A servo motor hangs in the open fork of a press's drive plate and is slid backward to tension its toothed belt, which pulls it forward with an estimated 800 N at most. This part is the fixed point for that adjustment: it stands on the fork's two prongs, each 37 mm wide with 136 mm between them, and faces the motor plate's rear edge, which has an M6 thread in its middle, 6.35 mm above the prongs. The motor plate comes to within 23 mm of the prongs' rear ends, a sheet cover stands 0.5 mm behind those ends and is 211 mm wide inside, and its rear wall stops 14 mm above the prongs so that a key can reach in from behind; 150 a year.

One screw should pull the motor back, and something must hold its head. A bar across the fork does that and needs hardly any machining: 20 x 20 mm bright S235 bar, sawn to 206 mm, drilled in a jig and zinc-plated. It leaves 2.5 mm to the cover on each side.

The M6 screw passes through a 6.6 mm hole, 6.35 mm up, in line with the motor plate's thread. It therefore pulls straight, and its head stays below the cover's rear wall, where a key reaches it with the cover on.

Two M8 screws, 172 mm apart, hold the bar down near the middle of each prong. Between them the belt's pull bends it. At the hole 13.4 mm of height is left, so the stress is 800 x 172 / 4 / (13.4 x 20² / 6) = 39 MPa, far below yield.

The part in FreeCAD (millimetres):

```python
"""Tension bar."""

import FreeCAD as App
import Part
from FreeCAD import Vector

SIDES = (-1, 1)
CLEAR = {3: 3.4, 4: 4.5, 5: 5.5, 6: 6.6, 8: 9, 10: 11, 12: 13.5, 16: 18}
motor_plate_t = 12.7
motor_plate_w = 206
motor_slots = [(sx * 86, sy * 50) for sx in SIDES for sy in SIDES]
bar_w = 20

bar_holes = [(x, 0) for x, _ in motor_slots[::2]]

part = Part.makeBox(motor_plate_w, bar_w, bar_w, Vector(-motor_plate_w / 2, -bar_w / 2, 0))
holes = [Part.makeCylinder(CLEAR[8] / 2, bar_w, Vector(x, y, 0)) for x, y in bar_holes]
holes.append(
    Part.makeCylinder(CLEAR[6] / 2, bar_w, Vector(0, -bar_w / 2, motor_plate_t / 2), Vector(0, 1, 0))
)

result = part.cut(holes)
Part.show(result)
```
